A pair of these cranks turns a circuit breaker's 20 mm main shaft and works its middle pole. They stand on either side of two links, both 8 mm thick and centred on the pole's plane: the pole's link turns on an 8 mm pin 34 from the shaft's axis, and the toggle's drive link on another 8 mm pin 26 from it, 41° behind in the closing direction; a slot in the casing leaves 11.9 mm to each side of that plane. The shaft turns 50° in each of 10,000 operations, and when closed it is held by the toggle alone against an estimated 43 N·m, with a thrust that passes 23.5 from the axis, or 43/0.0235 = 1.8 kN on the pair, while the pole's link brings 0.7 kN; 6,000 cranks a year are required.

Both pins belong in one plate, so that the toggle's thrust reaches the middle pole without passing through the shaft. The outline wraps three circles: a hub 27 across and two eyes of 16.

The plate is 4 thick. Half the toggle's thrust, 0.9 kN, bears on 8 × 4 mm with 29 MPa, and the pole's eye sees less than half of that. With 8.4 mm between the two cranks, the links have 0.2 of play a side, and the outer faces keep 3.7 from the slot's walls.

Round the 20 mm bore the hub has a wall of only 3.5, narrower than the plate is thick. A press would distort so thin a ring, so the part is laser cut. S355 welds well to the shaft. The pin holes are reamed in line after welding, because its heat would pull finished holes out of line. So both are cut at 7.5, which leaves 0.25 a side to open up and ream to the finished 8 mm; cut at 8, they would leave the reamer nothing.

The part in build123d (millimetres):

```python
"""Middle crank."""

import math
from build123d import *

CUT = Mode.SUBTRACT


def polar(r, angle, centre=(0, 0)):
    return centre[0] + r * math.cos(math.radians(angle)), centre[1] + r * math.sin(math.radians(angle))


def heading(a, b):
    return math.degrees(math.atan2(b[1] - a[1], b[0] - a[0]))


def turn_between(centre, a, b):
    return (heading(centre, b) - heading(centre, a) + 180) % 360 - 180


MAIN = (50, 190)
MAIN_D = 20
MAIN_SWING = 50
HUB_R = 13.5
CRANK_R = 34
CRANK_T = 4
LINK_PIN = 8
PIN_HOLE = LINK_PIN - 0.5  # as cut; opened up and reamed to 8 in line, after welding
CRANK_OPEN = polar(CRANK_R, -MAIN_SWING, MAIN)
ARM_R = 26
DRIVE_ANGLE = -91
DRIVE_OPEN = polar(ARM_R, DRIVE_ANGLE, MAIN)


def closed(arcs):
    """A face from corners given as (start, middle, end) of an arc, or one point, joined by lines."""
    edges = []
    for arc, following in zip(arcs, arcs[1:] + arcs[:1]):
        if len(arc) == 3:
            edges.append(Edge.make_three_point_arc(*arc))
        if math.dist(arc[-1], following[0]) > 1e-6:
            edges.append(Edge.make_line(arc[-1], following[0]))
    face = Face(Wire(edges))
    return face if face.normal_at().Z > 0 else closed([arc[::-1] for arc in arcs[::-1]])


def belt(*nodes):
    """The outline that runs anticlockwise round (centre, radius) nodes; a negative radius is a hollow."""
    normals = [heading(a, b) - math.degrees(math.acos((ra - rb) / math.dist(a, b))) for (a, ra), (b, rb) in zip(nodes, nodes[1:] + nodes[:1])]
    arcs = []
    for k, (centre, r) in enumerate(nodes):
        sweep = (normals[k] - normals[k - 1]) % 360 - (360 if r < 0 else 0)
        arcs.append([polar(r, normals[k - 1] + sweep * f, centre) for f in (0, 0.5, 1)] if r else [centre])
    return closed(arcs)


def holes(d, *centres):
    with Locations(*centres):
        Circle(d / 2, mode=CUT)


def shaft_plate(*eyes, hub=HUB_R):
    """A plate welded on the main shaft; each eye is (centre, radius, hole)."""
    with BuildPart() as plate:
        with BuildSketch():
            add(belt(((0, 0), hub), *[eye[:2] for eye in eyes]))
            holes(MAIN_D, (0, 0))
            for centre, _, hole in eyes:
                if hole:
                    holes(hole, centre)
        extrude(amount=CRANK_T)
    return plate.part


result = shaft_plate((polar(ARM_R, turn_between(MAIN, CRANK_OPEN, DRIVE_OPEN)), 8, PIN_HOLE), ((CRANK_R, 0), 8, PIN_HOLE))
```
